- Bracket that straddles a robot's joint drive and joins it to the next link; used at shoulders, hips and ankles. 12,000 a year.
- Datum: joint axis z, middle of the drive; x points to the next link. In mm.
- Drive side: a horn face at z 21.5 and a free-turning disc at z -21.5. Each has four M2 threads on a 14 circle at 45°. In the middle a flange up to 8 across stands out.
- Next link: a flat face at x 20.5 with the same four holes and a screw head in its middle.
- Covers snap onto the outside in 3.2 holes at x 10, y ±6.3.
- The drive's case is 20 wide and 35 between its faces. Its tail, 30 long, swings to within 70° of the x direction. At shoulders and ankles, where it stays 90° or more from x, the tail also carries plates at z ±21.5 to ±23, which begin 11.6 from the joint axis.
- Load: 1.27 N m about z at the horn only, plus 20 N sideways on the disc.
- Indoor use, visible.

All the torque enters through one leg, because the disc opposite turns freely. A U in 1.5 mm aluminium 5052-H32 bends at a 1.5 mm radius without cracking and is light. At 12,000 a year a progressive die pierces, blanks and folds the lips; a press brake then bends the legs.

In the leg, the cover's holes leave the weakest section: 1,270 N mm / 61 mm³ = 21 MPa. The web fares worse, since the torque twists it. A lip along each edge stiffens it for 33 mm. Beyond the lips it is a flat 20 mm strip: 1,270 / (20 x 1.5² / 3) = 85 MPa in shear, against about 110 at yield.

The lips are only 4.6 mm deep. With the tail at 70°, the case's flank passes 0.5 mm from their edges.

Holes of 8.4 mm clear the flanges and the screw head.

The model, in CadQuery:

```python
"""Pitch yoke. Shoulder, hip and ankle."""

import math
import cadquery as cq

PITCH_YOKE = 20.5
HORN_FACE = 21.5
HORN_PCD = 14
HORN_HOLES = [(HORN_PCD / 2 * math.cos(math.radians(a)), HORN_PCD / 2 * math.sin(math.radians(a))) for a in (45, 135, 225, 315)]
SHEET, BEND_R = 1.5, 1.5
BEND = BEND_R + SHEET
SPAN = HORN_FACE + SHEET  # half the width over a yoke
LEG_W = 20
PIVOT_HOLE = 8.4
LIP_H, LIP_L = 4.6, 33  # stiffening lips along a yoke's web
M2_HOLE = 2.2
HOOK_HOLE = 3.2
HOOKS = [(10, 6.3), (10, -6.3)]

reach = PITCH_YOKE
inside = reach - SHEET

# Web and two round-ended legs
leg_gap = (
    cq.Workplane("XY")
    .box(inside + LEG_W, 2 * LEG_W, 2 * HORN_FACE)
    .translate(((inside - LEG_W) / 2, 0, 0))
    .edges(">X and |Y")
    .fillet(BEND_R)
)
yoke = (
    cq.Workplane("XY")
    .moveTo(0, -LEG_W / 2)
    .lineTo(reach, -LEG_W / 2)
    .lineTo(reach, LEG_W / 2)
    .lineTo(0, LEG_W / 2)
    .threePointArc((-LEG_W / 2, 0), (0, -LEG_W / 2))
    .close()
    .extrude(SPAN, both=True)
    .edges(">X and |Y")
    .fillet(BEND)
    .cut(leg_gap)
)

# Lips, bent from the long sides of the web
lip_gap = (
    cq.Workplane("XY")
    .box(inside, LEG_W + 2 * BEND_R, 2 * LIP_L)
    .translate((inside / 2, 0, 0))
    .edges(">X and |Z")
    .fillet(BEND_R)
)
lips = (
    cq.Workplane("XY")
    .box(LIP_H, LEG_W + 2 * BEND, LIP_L)
    .translate((reach - LIP_H / 2, 0, 0))
    .edges(">X and |Z")
    .fillet(BEND)
    .cut(lip_gap)
    .edges("<X and |Y")
    .fillet(1)
)

result = (
    yoke.union(lips)
    # both legs
    .faces(">Z")
    .workplane(origin=(0, 0, 0))
    .hole(PIVOT_HOLE)
    .pushPoints(HORN_HOLES)
    .hole(M2_HOLE)
    .pushPoints(HOOKS)
    .hole(HOOK_HOLE)
    # web
    .faces(">X")
    .workplane(origin=(0, 0, 0))
    .hole(PIVOT_HOLE)
    .pushPoints(HORN_HOLES)
    .hole(M2_HOLE)
)
```
